A drone's camera hangs from a hollow two-piece bracket that turns 40° each way under the yaw motor and carries the roll motor; this is its right half, 50,000 a year. With the datum where the yaw and roll axes cross, y rearward and z up, it meets the left half on the plane x = 0, where 1.4 mm screws arrive at (y, z) −6.9, 19.4 and 11, 13.4. The yaw motor, 16.8 mm across, starts at z 22.6 and sends down a 7 mm neck with flats 5.6 mm apart and a 9 mm flange from z 21.1 to 20.2; the roll motor's 16.8 mm base, with flats 15.6 mm apart across x, lies from y 11.1 to 13.1, and its 15.4 mm rotor turns ahead of that, out to y 5.3. Fixed fingers at 8.7 to 10.2 mm radius reach down to z 23, 49° either side of the rear, the yoke's top, 4.8 mm above the roll axis, must stop at 42° of roll, five 0.9 mm cable bundles pass inside, and peak torque is 12 mN·m.

Motor necks with flanges can't be threaded into a closed shell, so this half wraps round them from the side and the other half closes it. It is moulded in PC-ABS with 1.1 mm walls; loads are small, and the hollow keeps it light and leaves room for the cables.

A drum of 9.6 mm radius at the top takes the yaw motor's neck, keyed by its flats. A lower barrel of 9.8 mm radius seats the roll motor's base. Both seats leave 0.05 mm a side for the glue that holds the motors. A band reaching 5.5 mm from the split joins them. The ends of drum and barrel are slightly domed, which gives draft across their axes.

Half of an 18° lug stands on the top drum, outside the motor, and meets a finger at 40°. Peak torque there is 12 mN·m / 9.5 mm = 1.3 N. The band's underside forms a ledge 10.6 mm above the roll axis, bevelled so that the yoke lands on it at 42°. Two bosses have 1.1 mm pilots, 4.3 mm deep.

CAD program (build123d, mm):

```python
"""Yaw arm right, in the craft's coordinates: the yaw and roll axes cross at (0, -70, 20). It is built as a left half, toward +x, and then mirrored."""

import math
from typing import NamedTuple
from build123d import *

FINE = 1.1  # wall
DRAFT = 1.0
SHELL_DRAFT = 0.7  # deep shells
GLUE = 0.05  # bond line


class Screw(NamedTuple):
    """A thread-forming screw, with the holes and bosses that take it."""
    d: float
    pilot: float
    clear: float
    sink: float  # counterbore for its head
    boss: float


SMALL_SCREW = Screw(1.4, 1.1, 1.6, 3.0, 3.2)


class Pancake(NamedTuple):
    """A gimbal motor: base on z = 0, flatted output hub toward +z"""
    base_d: float
    base_h: float
    base_flats: float
    rotor_d: float
    height: float
    neck: float  # length of the hub's neck
    neck_d: float
    neck_flats: float
    flange_d: float
    bore: float
    bearing: tuple


BIG = Pancake(16.8, 2, 15.6, 15.4, 7.8, 1.5, 7, 5.6, 9, 3.2, (4, 7, 2))
YAW_Y, PITCH_Y, LENS_Z = -70, -84.5, 20
ROLL_RANGE = (-42, 42)
YAW_LUG = (8.7, 10.2)
YAW_LUG_ARC = 18
YAW_LUG_Z = (43, 45)
YOKE_H = 4.8
YOKE_BACK = 19.5
GAP = 0.3  # between a rotor's face and the link that it drives
ROLL_BASE_Y = PITCH_Y + YOKE_BACK + GAP + BIG.height
YAW_ARM_R, YAW_ARM_Z, YAW_ARM_TOP, YAW_ARM_W = 9.6, 36.5, 42.3, 5.5
YAW_ARM_FRONT, YAW_ARM_BACK = -62.5, -53
YAW_ARM_SCREWS = [(-76.9, 39.4), (-59, 33.4)]  # y, z


def slope(degrees):
    return math.tan(math.radians(degrees))


def polar(r, degrees):
    return r * math.cos(math.radians(degrees)), r * math.sin(math.radians(degrees))


def oblong(x0, x1, y0, y1, r=0):
    return [(x0, y0, r), (x1, y0, r), (x1, y1, r), (x0, y1, r)]


def centred(w, h, r=0, x=0, y=0):
    return oblong(x - w / 2, x + w / 2, y - h / 2, y + h / 2, r)


def ring(corners, z=0.0, inset=0.0):
    """The outline through anticlockwise corners at height z, moved inward by inset (one value, or one a side)."""
    count = len(corners)
    insets = inset if isinstance(inset, list) else [inset] * count
    spots = [Vector(c[0], c[1], z) for c in corners]
    ways = [(spots[(k + 1) % count] - spots[k]).normalized() for k in range(count)]
    bends = []
    for k, corner in enumerate(corners):
        a, b = ways[k - 1], ways[k]
        turn = a.cross(b).Z
        spot = spots[k] + (b * insets[k - 1] - a * insets[k]) / turn
        if len(corner) < 3 or not corner[2]:
            bends.append((spot,))
            continue
        r = max(corner[2] - math.copysign(1, turn) * (insets[k - 1] + insets[k]) / 2, 0.3)
        half = math.acos(a.dot(b)) / 2
        bends.append((spot - a * r * math.tan(half), spot + (b - a).normalized() * r * (1 / math.cos(half) - 1), spot + b * r * math.tan(half)))
    edges = []
    for bend, following in zip(bends, bends[1:] + bends[:1]):
        if len(bend) == 3:
            edges.append(Edge.make_three_point_arc(*bend))
        edges.append(Edge.make_line(bend[-1], following[0]))
    return Wire(edges)


def stacked(*rings):
    return Solid.make_loft(list(rings), ruled=True)


def prism(corners, z0, z1, inset=0.0):
    return Solid.extrude(Face(ring(corners, z0, inset)), (0, 0, z1 - z0))


def tapered(corners, z0, z1, true_at, lean=DRAFT, inset=0.0):
    """A prism whose sides lean in going up (out, if lean is negative), at its true size at one height."""
    leans = lean if isinstance(lean, list) else [lean] * len(corners)
    return stacked(*(ring(corners, z, [inset / math.cos(math.radians(a)) + (z - true_at) * slope(a) for a in leans]) for z in (z0, z1)))


def cone(d0, d1, z0, z1, at=(0, 0)):
    plane = Plane((at[0], at[1], z0), x_dir=(1, 0, 0), z_dir=(0, 0, math.copysign(1, z1 - z0)))
    return Solid.make_cylinder(d0 / 2, abs(z1 - z0), plane) if d0 == d1 else Solid.make_cone(d0 / 2, d1 / 2, abs(z1 - z0), plane)


def rod(d, z0, z1, at=(0, 0)):
    return cone(d, d, z0, z1, at)


def peg(d, tip, root, at=(0, 0), lean=SHELL_DRAFT):
    """A boss, or the pin that forms a hole: d across at its tip, drafted toward its root."""
    return cone(d, d + 2 * abs(root - tip) * slope(lean), tip, root, at)


def turned(profile, arc=360):
    """A profile of (r, z) revolved about z, centred on +x if it is only a sector."""
    face = Face(Wire.make_polygon([(r, 0, z) for r, z in profile]))
    return Solid.revolve(face if arc == 360 else face.rotate(Axis.Z, -arc / 2), arc, Axis.Z)


def sector(r0, r1, z0, z1, arc=360):
    return turned([(r0, z0), (r1, z0), (r1, z1), (r0, z1)], arc)


def flatted(d, flats, z0, z1):
    """A round with two flats that face along x."""
    return (rod(d, z0, z1) & prism(centred(flats, 2 * d), z0 - 1, z1 + 1)).solid()


def pilot_hole(screw, at, mouth, floor):
    """A pilot with its lead-in."""
    way = math.copysign(1, floor - mouth)
    return Pos(*at) * turned([(0, mouth - way * 0.1), (screw.pilot / 2 + 0.35, mouth - way * 0.1), (screw.pilot / 2, mouth + way * 0.25), (screw.pilot / 2, floor), (0, floor)])


ALONG_X = Plane.YZ.location  # lays a shape built along z along +x: its x and y become y and z
FORWARD = Plane.XZ.location  # along -y: its x and y become x and z
QUARTER = Rot(0, 0, 90)


def neck_seat(motor, z0, z1):
    return flatted(motor.neck_d + 2 * GLUE, motor.neck_flats + 2 * GLUE, z0, z1)


def drum(r, z0, z1, edge):
    """A barrel about z with bevelled edges; its ends are slightly domed, for draft across its axis."""
    dome = (r - edge - 1) * slope(1.5)
    return turned([(0, z0), (1, z0), (r - edge, z0 + dome), (r, z0 + dome + edge), (r, z1 - dome - edge), (r - edge, z1 - dome), (1, z1), (0, z1)])


def yaw_arm_body(wall=0.0):
    """The left half of the yaw arm in the craft's coordinates, or the room that a wall leaves in it. The bevelled ledge over the yoke stops the roll."""
    bevel, lean, (cos, sin) = 0.8, YAW_ARM_W * slope(DRAFT), polar(1, ROLL_RANGE[1])
    ledge, edge = LENS_Z + (YOKE_H + (YAW_ARM_W - bevel) * sin) / cos - lean, bevel - 0.5 * wall
    side = [(YAW_Y + 2, ledge), (YAW_ARM_FRONT + 1, ledge), (YAW_ARM_FRONT + 1, LENS_Z + 3), (YAW_ARM_BACK - 0.3, LENS_Z + 3),
            (YAW_ARM_BACK - 0.3, YAW_ARM_TOP - 0.3, 5), (YAW_Y + 2, YAW_ARM_TOP - 0.3)]
    band = ALONG_X * stacked(ring(side, -1, wall), ring(side, YAW_ARM_W - wall - edge, wall + lean), ring(side, YAW_ARM_W - wall, wall + lean + edge))
    return band + [Pos(0, YAW_Y) * drum(YAW_ARM_R - wall, YAW_ARM_Z + wall, YAW_ARM_TOP - wall, 0.6 - 0.4 * wall),
                   Pos(0, 0, LENS_Z) * FORWARD * drum(YAW_ARM_R + 0.2 - wall, wall - YAW_ARM_BACK, -YAW_ARM_FRONT - wall, 1 - 0.6 * wall)]


def yaw_arm_seats():
    """For the yaw motor's hub, and the roll motor's base and rotor."""
    roll = Pos(0, ROLL_BASE_Y, LENS_Z) * FORWARD
    return [Pos(0, YAW_Y) * neck_seat(BIG, YAW_ARM_TOP - 2, YAW_ARM_TOP + 1), roll * flatted(BIG.base_d + 2 * GLUE, BIG.base_flats + 2 * GLUE, -GLUE, BIG.base_h + 0.1),
            roll * rod(BIG.rotor_d + 0.7, BIG.base_h, BIG.height), roll * rod(BIG.base_d - 2.4, -1.5, 0.5)]


def yaw_arm_half(boss):
    with BuildPart() as inside:
        add([ALONG_X * peg(boss, 0, YAW_ARM_R, at) for at in YAW_ARM_SCREWS])
        seat = oblong(ROLL_BASE_Y - BIG.base_h + 0.1, ROLL_BASE_Y + FINE, LENS_Z - YAW_ARM_R - 1, LENS_Z + YAW_ARM_R)
        add(ALONG_X * tapered(seat, -1, YAW_ARM_R + 1, 0, -SHELL_DRAFT))  # seat of the roll motor
        add(yaw_arm_body(FINE / 2), mode=Mode.INTERSECT)
    with BuildPart() as half:
        add(yaw_arm_body())
        add(yaw_arm_body(FINE), mode=Mode.SUBTRACT)
        add(inside.part)
        add(Pos(0, YAW_Y) * QUARTER * sector(*YAW_LUG, YAW_ARM_TOP - 0.9, YAW_LUG_Z[1], YAW_LUG_ARC))
        add(yaw_arm_seats(), mode=Mode.SUBTRACT)
        split(bisect_by=Plane.YZ, keep=Keep.TOP)
    return half.part


with BuildPart() as right:
    add(yaw_arm_half(SMALL_SCREW.boss + 0.6))
    add([ALONG_X * pilot_hole(SMALL_SCREW, at, 0, 4.3) for at in YAW_ARM_SCREWS], mode=Mode.SUBTRACT)
    mirror(about=Plane.YZ, mode=Mode.REPLACE)

result = right.part
```
